- Job: the surface on which a training robot draws with a pen. It must have a level middle and a slope on each side, so that the robot has to tilt the pen.
- The pen follows a rectangle of 540 x 220 mm, centred on the piece. The level part should be about half of that length.
- It lies loose on a laminate table top of 736 x 464 mm and must stay inside its edges.
- Slopes: 15 degrees, rising outward.
- The pen drags sideways with up to 5 N. Friction on the table is about 0.2, and the piece must not slide.
- Students handle it daily, indoors. Ink must show up on it and wipe off.
- 1,500 a year.

The piece has to stay put by its own weight: 5 N of drag at a friction of 0.2 needs 25 N. Steel sheet of 2 mm gives about 3.8 kg, or 37 N. The same sheet in aluminium would weigh 1.3 kg and slide.

One laser-cut blank with six bends makes the whole shape. The middle is 286 mm wide and lies flat on the table. From there each wing rises at 15 degrees to about 43 mm, turns straight down, and ends in a 22 mm foot folded inward. The wing is thus carried at both ends, and no cut edge points outward at the sides.

The sheet is about 606 mm wide and 330 mm deep, which leaves more than 30 mm round the pen's rectangle. Bends have a 3 mm inside radius. White powder coating gives contrast to the ink and can be wiped.

The part in CadQuery (millimetres):

```python
"""Tracing sheet."""

import math
import cadquery as cq

TRACING_DEPTH = 330
TRACING_THICK = 2
TRACING_RADIUS = 3
TRACING_MIDDLE, TRACING_HALF, TRACING_SLOPE, TRACING_FOOT = 143, 302, 15, 22


def make_tracing_sheet():
    rise = (TRACING_HALF - TRACING_MIDDLE) * math.tan(math.radians(TRACING_SLOPE))
    t = TRACING_THICK / 2
    bend = t * math.tan(math.radians(TRACING_SLOPE / 2))
    tip = t * math.tan(math.radians(45 + TRACING_SLOPE / 2))
    foot = TRACING_HALF - TRACING_FOOT
    inner = (TRACING_MIDDLE - bend, TRACING_HALF - t)
    outer = (TRACING_MIDDLE + bend, TRACING_HALF + t)
    # right half of the bent sheet, with sharp corners
    outline = [
        (0, TRACING_THICK),
        (inner[0], TRACING_THICK),
        (outer[1], rise + t + tip),
        (outer[1], 0),
        (foot, 0),
        (foot, TRACING_THICK),
        (inner[1], TRACING_THICK),
        (inner[1], rise + t - tip),
        (outer[0], 0),
        (0, 0),
    ]
    half = cq.Workplane("XZ").polyline(outline).close().extrude(TRACING_DEPTH / 2, both=True)
    # inside of the bends, then outside
    for places, radius in ((inner, TRACING_RADIUS), (outer, TRACING_RADIUS + TRACING_THICK)):
        half = (
            half.edges("|Y")
            .filter(lambda e: any(abs(e.Center().x - x) < 0.01 for x in places))
            .fillet(radius)
        )
    return half.mirror("YZ", union=True)


result = make_tracing_sheet()
```
